A gym seat's post must not leave its sleeve or drop too far, so a bought M10 × 20 screw with a dog point, 7 mm across and 5 mm long, runs in a slot in the post. This part holds that screw in the sleeve's wall. The wall is 3 mm thick, and its inner face is 2 mm from the post, whose own wall is 3 mm thick. The dog has to reach right through the post's wall, while the thread must not touch the post. At the lowest setting the dog carries the sitter's 1,500 N. The screw is taken out to remove the post; 300 are needed a year.

A 3 mm wall is too thin for an M10 thread that carries a sitter, so I weld in a round boss of S235, flush with the wall's inner face.

Its length sets the reach of the screw. With 14 of boss under the head, 6 of the 20 comes out inside: 1 of thread and the 5 dog. After the 2 gap the dog enters the post by 4, so it passes the 3 wall by 1, and the thread stays 1 away from the post. The screw also has 14 of thread engagement, 1.4 diameters.

At 22 across, the boss has 6 of metal round the thread, enough to weld beside. It stands 11 out of the wall, which gives room for the fillet.

It is sawn from bar, drilled 8.5 and tapped right through. The thread is masked during powder coating.

The model, in OpenSCAD:

```openscad
// Stop boss.

$fn = 96;

STOP_BOSS_LENGTH = 14;
SEAT_BOSS = 22;
STOP_BOSS_TAP = 10;

linear_extrude(height = STOP_BOSS_LENGTH)
    difference() {
        circle(d = SEAT_BOSS);
        circle(d = STOP_BOSS_TAP);
    }
```
